One side of a hand clamp's frame, 5,000 a year, is bolted to a plate amid oil and weld spatter; its inner face stands 5 mm from the clamp's mid-plane, and the handle's leg swings 10.7 mm from that plane. With x rearward from the handle's pivot and height above the plate, it holds bushes of 12.03 mm at (26, 54) and 14.03 mm at (0, 33), a 5 mm spring pin at (19.5, 27) and an M6 bolt at (-18, 44.5), takes M8 screws at x = ±15, 22.5 mm from mid-plane, guides the side of an arm with its underside at 50 about 20 mm ahead of the pivot, and clears a link foot of 11 mm radius at (1.3, 71) in its own plane. The first bush pushes down with 7.7 kN and the second pulls up with 9.9 kN; on the plate there is room for x = ±30, out to 37 mm from mid-plane.

The two bushes pull in opposite directions within one upright plane, so a flat cheek carries them well, and a foot bent outward reaches the screws. I blank it from 5 mm 16MnCr5 strip and form it with an inner radius of 3. The cheek's outer face then stands 10 from mid-plane, 0.7 clear of the handle's leg.

The top has two lobes with a hollow between. The hollow goes down to 52, 8 below the link's foot. The front lobe rises to 67.5 and so covers 17.5 of the arm's side. The rear lobe, of 12.5 radius, leaves 6.5 of metal round the 12 seat.

Case hardening gives the guiding face a wearing skin, and both seats are ground afterwards for a 0.03 press fit. Their inner edges are countersunk to receive the bushes. The foot is 54 long with corners of 6 radius and holes of 8.5. Holes near the bend are drilled after forming, which would pull them out of shape.

The model, in CadQuery:

```python
"""Base far."""

from math import acos, atan2, cos, hypot, sin
import cadquery as cq

A = (26, 54)  # arm in base
B = (0, 33)  # lever on base
C = (0, 97)  # links in lever
TAIL_SEAT = 12
SPACER_SEAT = 14
RIM_SINK = 0.7
SINK = 0.4  # mouth of the seat at B, clear of the rounded root of its bush's shoulder
SHEET, GAP, BEND_R = 5, 10, 3
CHEEK_Y = GAP / 2 + SHEET
BASE_L, BASE_W, FOOT_R = 54, 65, 6
MOUNT_D, MOUNT_X, MOUNT_Y = 8.5, 30, 45  # two M8 screws here, two in the frame's other side
TAIL_R = 12.5
LOBE, DIP = (-22.5, 57.5, 10), (-0.5, 65, -13)  # x, z, radius
KINK_R, FRONT_KINK, REAR_KINK = 10, 37, 19
GUIDE, GUIDE_HOLE = (-18, 44.5), 6.6
STOP = (19.5, 27)
STOP_D = 5
CHEEK_SEATS = [(A, TAIL_SEAT, RIM_SINK), (B, SPACER_SEAT, SINK)]


def tangents(circles):
    """Straight runs of an outline that goes anticlockwise round circles (x, y, r); r < 0 is a hollow."""
    runs = []
    for (x0, y0, r0), (x1, y1, r1) in zip(circles, circles[1:] + circles[:1]):
        dx, dy = x1 - x0, y1 - y0
        out = atan2(dy, dx) - acos((r0 - r1) / hypot(dx, dy))
        runs.append(((x0 + r0 * cos(out), y0 + r0 * sin(out)),
                     (x1 + r1 * cos(out), y1 + r1 * sin(out))))
    return runs


def outline(circles):
    runs = tangents(circles)
    sketch = cq.Workplane("XZ").moveTo(*runs[0][0])
    for (_, end), (onward, _) in zip(runs, runs[1:] + runs[:1]):
        sketch = sketch.lineTo(*end).tangentArcPoint(onward, relative=False)
    return sketch.close()


def cheek_outline(bottom):
    """The cheek seen from the side, from its two lobes down to bottom; set below the plate, its lower corners are cut away."""
    x = BASE_L / 2
    return [(FOOT_R - x, bottom + FOOT_R, FOOT_R), (x - FOOT_R, bottom + FOOT_R, FOOT_R),
            (x + KINK_R, REAR_KINK, -KINK_R), (*A, TAIL_R), DIP, LOBE, (-x - KINK_R, FRONT_KINK, -KINK_R)]


angle = (
    cq.Workplane("YZ")
    .moveTo(GAP / 2, C[1])
    .lineTo(GAP / 2, BEND_R + SHEET)
    .tangentArcPoint((CHEEK_Y + BEND_R, 0), relative=False)
    .lineTo(BASE_W / 2, 0)
    .lineTo(BASE_W / 2, SHEET)
    .lineTo(CHEEK_Y + BEND_R, SHEET)
    .tangentArcPoint((CHEEK_Y, SHEET + BEND_R), relative=False)
    .lineTo(CHEEK_Y, C[1])
    .close()
    .extrude(BASE_L, both=True)
)

cheek = (
    outline(cheek_outline(-2 * FOOT_R))
    .moveTo(*GUIDE).circle(GUIDE_HOLE / 2)
    .moveTo(*STOP).circle(STOP_D / 2)
    .extrude(-BASE_W)
)

base = (
    angle.intersect(cheek)
    .edges("|Z").edges(">Y").fillet(FOOT_R)
    .copyWorkplane(cq.Workplane("XY", origin=(0, 0, SHEET)))
    .pushPoints([(-MOUNT_X / 2, MOUNT_Y / 2), (MOUNT_X / 2, MOUNT_Y / 2)])
    .hole(MOUNT_D)
)
for place, d, sink in CHEEK_SEATS:
    base = (
        base.copyWorkplane(cq.Workplane("XZ", origin=(0, GAP / 2, 0)))
        .pushPoints([place])
        .cskHole(d, d + 2 * sink, 90)
    )

result = base
```
